The outer wing panels of our aircraft plug into the inner ones. A 30 mm spar tube from the outer panel slides 300 mm into the inner panel's spar, whose bore is 40.4 mm. Something has to fill the space between them, at two places in each wing.

Measured inward from the open end of the larger tube, the places are 0 to 30 mm and 260 to 290 mm. The part stays in the larger tube for good. The smaller tube must slide in and out by hand in the field, and has to find its way into the inner place blind.

At 2.5 g the outer panel lifts 513 N, acting 543 mm outside the joint. That puts about 1.6 kN on the outer place and 1.1 kN on the inner. Both tubes are anodised aluminium. Production is 160 a year.

A plain turned ring does this, from 6061-T6, so that it expands with the tubes in heat and cold. It is 30 mm long. The larger load, 1.6 kN on the 26.5 mm of bore between its chamfers and 30 mm across, makes only 2.0 MPa, so strength asks for nothing better.

The outside is 40.2 mm, which leaves 0.1 mm a side for glue in the 40.4 mm bore. The inside is 30.24 mm, a free sliding fit for the 30 mm tube. The price is a little play: 0.24 mm over 290 mm.

One end of the bore has a 3 mm chamfer and faces outward, to catch the tube as it comes in. The inner place sets its size: only the outer ring guides the tube on its way there, and 0.24 mm of play in 26.5 mm of bore lets its end stray 2.2 mm, where the ring catches 3.1 mm. A 1 mm chamfer is too little: it catches 1.1 mm, and the tube still strays 2.1 mm. The other edges are broken by 0.5 mm, so the ring enters the spar without scraping its glue away. Both places take the same ring, so the lathe has a single setting for all 160.

CAD program (OpenSCAD, mm):

```openscad
// Spar bush. z runs outward along the spar, from the ring's inner end; the end at z = 30 faces the spar's open end.

$fn = 192;

// (radius, z)
SPAR_BUSH = [[15.12, 0.5], [15.62, 0], [19.6, 0], [20.1, 0.5], [20.1, 29.5], [19.6, 30], [18.12, 30], [15.12, 27]];

// Revolves (radius, z) about Z.
module turned(profile) {
    rotate_extrude() polygon(profile);
}

module spar_bush() {
    turned(SPAR_BUSH);
}

spar_bush();
```
